Please design the link between a servo and the bearing that carries a small robot arm. It turns with the shaft and has to put the bearing on the shaft's axis.

Heights start at the servo horn's top face:
- Horn: 20 mm disc, four M2 threads on a 14.5 mm circle, a pilot of 7.95 mm diameter and 1.5 mm height.
- Bearing: inner race 50 mm bore, 55 mm outside, 7 mm wide, its lower face at 2 mm.
- A cap lies on the race at 9 mm. Four M2 screws come down through it at x ±16.5, y ±14 and must clamp the race.
- Screw ends at x ±5, y ±6 hang 6 mm below the cap and their nuts 4 mm, all within 12 mm of the axis.
- A fixed ring of 60 mm bore surrounds the lower 2 mm.

Torque is up to 1.47 N m and tilt 1.4 N m. 3,000 a year.

Two diameters decide this part: the bore on the horn's pilot and the spigot in the bearing. Both must run true to each other, so the part is turned from 6061-T6, with spigot, shoulder, pocket and bore cut in one chucking.

The 8 mm bore fits the 7.95 mm pilot, and the 49.95 mm spigot fits the 50 mm race. A 55 mm flange, 2 mm thick, supports the race across its full face and clears the fixed ring by 2.5 mm.

The part is 8.8 mm high and ends 0.2 mm below the cap, so the cap's screws clamp the race and not the spigot.

A 37 mm pocket makes room for the hanging nuts and the horn screws' heads. It leaves a 6.5 mm wall for M2 threads 5.5 mm deep. At full torque each horn screw sees about 51 N.

The part in build123d (millimetres):

```python
"""Turntable hub. Lower turntable disc on the horn's pilot; its spigot centres the bearing and ends just under the cap"""

from build123d import *

SHEET = 2
CLOSE = {2: 2.2, 3: 3.2}  # ISO 273 fine; the horn's pilot does the centring
HORN_PCD = 14.5
HORN_HOLES = [(HORN_PCD / 2 * x, HORN_PCD / 2 * y) for x, y in ((1, 0), (0, 1), (-1, 0), (0, -1))]
CENTRE_HOLE, SLIP = 8, 0.05
CAP_D = 55
BEARING_BORE = 50
BEARING_W = 7
CAP_SCREWS = [(x, y) for x in (-16.5, 16.5) for y in (-14, 14)]
RACE_NIP = 0.2  # the spigot ends short, so that the cap's screws clamp the race
HUB_SPIGOT, HUB_H, HUB_POCKET, HUB_THREAD = BEARING_BORE - SLIP, SHEET + BEARING_W - RACE_NIP, 37, 5.5
HUB_CHAMFER = 0.5
LOW = (Align.CENTER, Align.CENTER, Align.MIN)


def holes(points, d):
    with BuildSketch() as s:
        with Locations(*points):
            Circle(d / 2)
    return s.sketch


def horn_face():
    return holes(HORN_HOLES, CLOSE[2]) + holes([(0, 0)], CENTRE_HOLE)


with BuildPart() as p:
    Cylinder(CAP_D / 2, SHEET, align=LOW)
    Cylinder(HUB_SPIGOT / 2, HUB_H, align=LOW)
    chamfer(p.edges().group_by(Axis.Z)[-1], HUB_CHAMFER)
    with Locations((0, 0, SHEET)):
        Cylinder(HUB_POCKET / 2, HUB_H, align=LOW, mode=Mode.SUBTRACT)
    extrude(horn_face() + holes(CAP_SCREWS, 1.6), amount=HUB_H, mode=Mode.SUBTRACT)
    extrude(Pos(0, 0, HUB_H) * holes(CAP_SCREWS, 2), amount=-HUB_THREAD, mode=Mode.SUBTRACT)

result = p.part
```
